Job: keep water out of the joint between a servo motor's connector block and its rear shield. Two cable windows cross the joint.

Datum is the shaft axis, y up. Metal stops hold the faces 0.8 mm apart. They are 5 mm across, at (±34, 40.5), (0, 59) and (±23, 71). Pips 3 mm across pass at (0, 47) and (0, 70.5).

The shield's windows are 22 x 14 mm with 4 mm corners at its back and taper to 21.5 x 13.5 mm at the joint, centred at (±19, 52.5); wires bend through them. The shared face is 80 mm wide up to y = 62.5, narrows to 72 mm by y = 66 and ends at y = 75, with 5.5 mm cut off both top corners. Its lower edge is at y = 40.7 between x = ±30 and at 35.5 outside.

Hose water and some oil outside, warm motor inside. 4,000 a year, plus spares.

The gap is fixed at 0.8 mm, so the sheet thickness sets the squeeze. With 1 mm sheet it is a fifth, whatever the screw torque. Nitrile rubber resists the oil, and a flat outline can be die-cut from sheet with a simple rule die.

Holes of 5.2 mm clear the five stops and 3.2 mm clears the pips, so no rubber is caught under the metal contact. The pips hold the gasket in place during fitting.

I make the windows 20.5 x 12.5 mm, so that the wires touch rubber before they touch the metal edge at the joint. They are half a millimetre smaller all round than the shield's there. At 21 x 13 mm they would be only a quarter of a millimetre smaller, and play on the pips and the tolerance of die-cutting can use that up and bare the edge. The sides stay 0.5 mm inside the 80 mm face, and the outline follows the step at the bottom and the narrower top, where it stands 0.2 mm proud.

The model, in FreeCAD:

```python
"""Block gasket. Its windows are smaller than the shield's, so that the wires meet rubber."""

import FreeCAD as App
import Part
from FreeCAD import Vector

FRAME = 80
TAB_HALF = 36
TAB_TOP = 75
TAB_CORNER = 5.5
WINDOW_W = 22
WINDOW_H = 14
WINDOW_X = 19
WINDOW_Y = 52.5
WINDOW_R = 4
COVER_TOP = 66
COVER_CORNER = 3.5
GASKET_T = 1
STOP_D = 5
GASKET_PLAY = 0.2
BLOCK_BOTTOM = 35.5
SADDLE_HALF = 30
SADDLE_TOP = 40.7
TAB_SCREW_X = 23
TAB_SCREW_Y = 71
TAB_SCREWS = ((-TAB_SCREW_X, TAB_SCREW_Y), (TAB_SCREW_X, TAB_SCREW_Y))
BLOCK_SCREWS = ((-34, 40.5), (34, 40.5), (0, 59), *TAB_SCREWS)
PIP_YS = (47, 70.5)
PIP_D = 3


def both_sides(half):
    """Corners (x, y, radius) of the right half, from the bottom up, and their mirror images."""
    return [*half, *[(-x, y, r) for x, y, r in reversed(half)]]


def outline(corners, height):
    """A plate through corners (x, y, radius), from z = 0 up."""
    points = [Vector(x, y, 0) for x, y, _ in corners]
    plate = Part.Face(Part.makePolygon(points + points[:1])).extrude(Vector(0, 0, height))
    for x, y, radius in corners:
        middle = Vector(x, y, height / 2)
        edge = min(plate.Edges, key=lambda e: e.CenterOfMass.distanceToPoint(middle))
        plate = plate.makeFillet(radius, [edge])
    return plate


WINDOWS = [(WINDOW_X, WINDOW_Y), (-WINDOW_X, WINDOW_Y)]
PIPS = [(0, y) for y in PIP_YS]
BLOCK_GASKET_RIM = both_sides([(SADDLE_HALF, SADDLE_TOP + 0.2, 0.5), (SADDLE_HALF, BLOCK_BOTTOM + 0.2, 1), (FRAME / 2 - 0.5, BLOCK_BOTTOM + 0.2, 1), (FRAME / 2 - 0.5, COVER_TOP - COVER_CORNER, 1), (TAB_HALF, COVER_TOP - 0.5, 1),
                               (TAB_HALF, TAB_TOP - TAB_CORNER, 1), (TAB_HALF - TAB_CORNER, TAB_TOP + 0.2, 1)])

gasket = outline(BLOCK_GASKET_RIM, GASKET_T)

w, h, r = WINDOW_W - 1.5, WINDOW_H - 1.5, WINDOW_R - 0.75  # the shield's taper by 0.5 to the joint
window = outline([(-w / 2, -h / 2, r), (w / 2, -h / 2, r), (w / 2, h / 2, r), (-w / 2, h / 2, r)], GASKET_T)
openings = [window.translated(Vector(x, y, 0)) for x, y in WINDOWS]
for places, d in ((BLOCK_SCREWS, STOP_D), (PIPS, PIP_D)):
    for x, y in places:
        openings.append(Part.makeCylinder((d + GASKET_PLAY) / 2, GASKET_T, Vector(x, y, 0)))

result = gasket.cut(openings)
Part.show(result)
```
